Four of these legs in each rover, 200 a year, each join a bogie's pivot piece to a motor's clamp. Both neighbours have a 20.2 mm socket, and the sockets' floors lie 66 mm apart on one axis. In each socket, 15 mm from its floor, two opposed M3 set screws press on the leg; their points are 2 mm across and 1 mm long and must lock it against turning and pulling out. Two 1.3 mm motor leads run through the leg and must not touch the points. The leg leans at 45°, and a landing puts 42 N on the wheel, 51.5 mm to the side of the leg's axis and 68 mm along it from the upper screws.

Leads through the middle and a round socket at each end call for a tube. Stock 20 mm aluminium slides into the 20.2 mm sockets without machining, so the leg is only sawn to 66 mm and cross-drilled.

The wall is 1 mm, equal to the length of the screws' points. They fill the wall and end flush with the bore, clear of the leads. The holes are 2.1 mm, close on the 2 mm points, so the leg can't turn noticeably. Both pairs are drilled in the same direction, 15 mm from each end, in one jig.

The upper holes are the weakest place. There 42 N acts at about 70 mm, which makes 3.0 N m; over 232 mm³ that is 13 MPa before the hole's own stress rise. 6063-T6 yields at about 170 MPa.

The model, in build123d:

```python
"""Bogie tube."""

from build123d import *

FRONT_LEG, REAR_LEG, BOGIE_LEG = 163, 166, 97
TUBE_D = 20
TUBE_WALL = 1
CROSS_HOLE_D = 3.3
CROSS_IN = 15
DOG_HOLE_D = 2.1
HUB_SEAT = 19
KNUCKLE_SEAT = 14
HOUSING_SEAT = 26
HOUSING_CROSS = 34
CLAMP_SEAT = 17
X, Y, Z = Vector(1, 0, 0), Vector(0, 1, 0), Vector(0, 0, 1)
UP = (Align.CENTER, Align.CENTER, Align.MIN)
FRONT_TUBE_L = FRONT_LEG - HUB_SEAT - HOUSING_SEAT
REAR_TUBE_L = REAR_LEG - HUB_SEAT - CLAMP_SEAT
BOGIE_TUBE_L = BOGIE_LEG - KNUCKLE_SEAT - CLAMP_SEAT


def at(point, z_dir=Z, x_dir=None):
    return Plane(origin=point, z_dir=z_dir, x_dir=x_dir).location


def boss(start, way, d, length, mode=Mode.ADD):
    with Locations(at(start, way)):
        Cylinder(d / 2, length, align=UP, mode=mode)


def drill(start, way, d, depth):
    boss(start, way, d, depth, Mode.SUBTRACT)


def drill_through(middle, way, d, length):
    drill(Vector(middle) - way * length / 2, way, d, length)


TUBES = {  # length, and the cross holes as (place, direction, diameter)
    "front": (FRONT_TUBE_L, [(CROSS_IN, X, DOG_HOLE_D), (FRONT_TUBE_L - HOUSING_CROSS + HOUSING_SEAT, X, DOG_HOLE_D)]),
    "rear": (REAR_TUBE_L, [(CROSS_IN, Y, CROSS_HOLE_D), (REAR_TUBE_L - CROSS_IN, X, DOG_HOLE_D)]),
    "bogie": (BOGIE_TUBE_L, [(CROSS_IN, X, DOG_HOLE_D), (BOGIE_TUBE_L - CROSS_IN, X, DOG_HOLE_D)]),
}
leg = "bogie"

length, holes = TUBES[leg]
with BuildPart() as tube:
    with BuildSketch():
        Circle(TUBE_D / 2)
        Circle(TUBE_D / 2 - TUBE_WALL, mode=Mode.SUBTRACT)
    extrude(amount=length)
    for z, way, d in holes:
        drill_through(Z * z, way, d, TUBE_D + 2)

result = tube.part
```
